Needed: 60,000 slip-on lids a year for a round steel spice tin. Heights are from the top of the tin's rim.

- The rim is a rolled edge, 203.0 to 203.2 mm across and 3.5 mm high, on 0.5 mm sheet that gives a little when pressed. Below it the neck is 200 mm across.
- A bead 206 mm across, with its crest at −13.7 mm, can serve as a stop.
- Inside, a tray's lip 200.6 mm across reaches +0.8 mm, and loose spoons reach about +8 mm.
- The drawer allows 230 mm across and +20 mm.
- Lifted by the lid, a full greasy tin hangs on it with 20 N. Fingertips should open it with 30 N at the edge.
- Another tin may stand on top, with a flat floor 176 mm across and 44 N in all.
- Dust stays out. Salt, steam and washing are daily.

Grip is the problem. A round skirt jams when slightly small and drops the tin when slightly large. This skirt has three shallow lobes, each 0.8 mm inside the rim's circle, with 1.2 mm of room between them, so skirt and rim bend instead of stretching.

I estimate 190 N of pressure in all. At a friction of 0.15, less a few newtons with which the sprung skirt pushes itself off, that holds about 24 N greasy. Dry, lifting one edge takes about 36 N, which misses the 30 N aim. A weaker grip would risk dropping the tin. Samples must settle both.

The lid is 0.5 mm 304 stainless, drawn on a lobed punch. Its edge is rolled outward to 2.4 mm wide, which guides it onto the rim, gives fingertips a hold and lands on the bead at −12.6 mm. Over this edge it measures 208 mm.

The top reaches +10 mm, and its underside clears the spoons by about 1 mm. A ring 164 mm across stands 0.6 mm above the middle, so a stacked tin bears near the shoulder.

CAD program (FreeCAD, mm):

```python
"""Outer lid. z = 0 is the underside of its rolled edge, 12.6 mm below the top of the tin's rim when the lid is shut."""

import math

import FreeCAD as App
import Part
from FreeCAD import Vector

ROLL_GAP = 0.05  # rolled edges shut on their wall, so that no spice gets in
RIM_R = 101.5
LID_T = 0.5
LOBES, LOBE_SPAN, LOBE_GRIP = 3, 48, 0.8  # unsprung, each cuts into the rim's circle over so many degrees, and so deep
LID_H, CROWN_R, CROWN_H, SHOULDER_FILLET, CURL_W, CURL_H = 22.6, 104, 18.8, 9, 2.4, 3
RING_R, RING_W, RING_DEPTH, RING_FILLET = 82, 3.5, 0.6, 3
LOBE_R = RIM_R - LOBE_GRIP


def polar(r, angle):
    """The point at radius r and so many degrees from +x."""
    return Vector(r * math.cos(math.radians(angle)), r * math.sin(math.radians(angle)), 0)


def rolled_edge(placement, wide, high, thickness):
    """Section of an edge that is rolled outward and shut. The wall comes up the y axis, with its metal on the left, and ends at the origin."""
    radius, flat = wide / 2, high - wide
    centre = radius - thickness  # also the radius inside the roll
    left_open = math.acos((centre - ROLL_GAP) / radius)
    end = left_open - math.pi

    def low(r, angle):
        return Vector(centre + r * math.cos(angle), -flat + r * math.sin(angle), 0)

    wall_outside, wall_inside = Vector(-thickness, 0, 0), Vector(0, 0, 0)
    outside, inside = Vector(centre + radius, 0, 0), Vector(2 * centre, 0, 0)
    section = Part.Wire([
        Part.Arc(wall_outside, Vector(centre, radius, 0), outside).toShape(),
        Part.LineSegment(outside, low(radius, 0)).toShape(),
        Part.Arc(low(radius, 0), low(radius, end / 2), low(radius, end)).toShape(),
        Part.LineSegment(low(radius, end), low(centre, end)).toShape(),
        Part.Arc(low(centre, end), low(centre, end / 2), low(centre, 0)).toShape(),
        Part.LineSegment(low(centre, 0), inside).toShape(),
        Part.Arc(inside, Vector(centre, centre, 0), wall_inside).toShape(),
        Part.LineSegment(wall_inside, wall_outside).toShape(),
    ])
    section.Placement = placement
    return section


LID_TOP = [(0, LID_H - RING_DEPTH), (RING_R - RING_W, LID_H - RING_DEPTH), (RING_R, LID_H), (CROWN_R, CROWN_H)]


def skirt_outline(depth):
    """The skirt in plan, depth under its outside: the lobes are flatter arcs, with rounder ones between them. The first faces +x."""
    pitch, half = 360 // LOBES, LOBE_SPAN / 2
    # the rounder arcs start in the direction in which the lobes end
    lobe_end = polar(RIM_R, half)
    lobe_turn = 2 * math.atan2(LOBE_R - lobe_end.x, lobe_end.y)
    round_end = polar(RIM_R, pitch / 2 - half)
    round_r = round_end.x + round_end.y * math.tan((math.radians(pitch / 2) - lobe_turn) / 2)

    arcs = []
    for turn in range(0, 360, pitch):
        start, crest, end, round_crest, next_start = (
            polar(r, turn + angle)
            for r, angle in ((RIM_R, -half), (LOBE_R, 0), (RIM_R, half), (round_r, pitch / 2), (RIM_R, pitch - half))
        )
        arcs.append(Part.Arc(start, crest, end).toShape())
        arcs.append(Part.Arc(end, round_crest, next_start).toShape())
    outline = Part.Wire(arcs)
    if depth < LID_T:
        outline = outline.makeOffset2D(LID_T - depth)
    return outline


def corner_arc(before, corner, after, radius):
    """The arc that rounds a corner between two straight lines."""
    back = (before - corner).normalize()
    ahead = (after - corner).normalize()
    half = back.getAngle(ahead) / 2
    reach = radius / math.tan(half)
    middle = corner + (back + ahead).normalize() * (radius / math.sin(half) - radius)
    return Part.Arc(corner + back * reach, middle, corner + ahead * reach)


def lid_form(depth, foot):
    """All that lies between the height foot and a face depth under the lid's outside: a round top on the lobed skirt."""
    top = [Vector(r, 0, z - depth) for r, z in LID_TOP]
    valley = corner_arc(top[0], top[1], top[2], RING_FILLET + depth)
    ridge = corner_arc(top[1], top[2], top[3], RING_FILLET - depth)
    corners = [ridge.EndPoint, top[3], Vector(CROWN_R, 0, foot), Vector(0, 0, foot), top[0], valley.StartPoint]
    edges = [Part.LineSegment(a, b).toShape() for a, b in zip(corners, corners[1:])]
    edges += [
        valley.toShape(),
        Part.LineSegment(valley.EndPoint, ridge.StartPoint).toShape(),
        ridge.toShape(),
    ]
    section = Part.Face(Part.Wire(edges))
    round_top = section.revolve(Vector(0, 0, 0), Vector(0, 0, 1), 360)

    skirt = Part.Face(skirt_outline(depth)).extrude(Vector(0, 0, 3 * LID_H))
    form = round_top.common(skirt.translated(Vector(0, 0, -LID_H)))
    shoulder = [
        e for e in form.Edges
        if not isinstance(e.Curve, (Part.Line, Part.LineSegment))
        and top[-1].z < e.CenterOfMass.z < LID_H - 2 * RING_DEPTH - depth
    ]
    return form.makeFillet(SHOULDER_FILLET - depth, shoulder)


# the curl's section has its y axis pointing down
curl_placement = App.Placement(Vector(LOBE_R + LID_T, 0, CURL_W / 2), App.Rotation(Vector(1, 0, 0), -90))
curl_section = rolled_edge(curl_placement, CURL_W, CURL_H, LID_T)
curl = skirt_outline(0).makePipeShell([curl_section], True, False, 0)

lid = lid_form(0, CURL_W / 2).cut(lid_form(LID_T, 0)).fuse(curl).removeSplitter()

result = lid
Part.show(result)
```
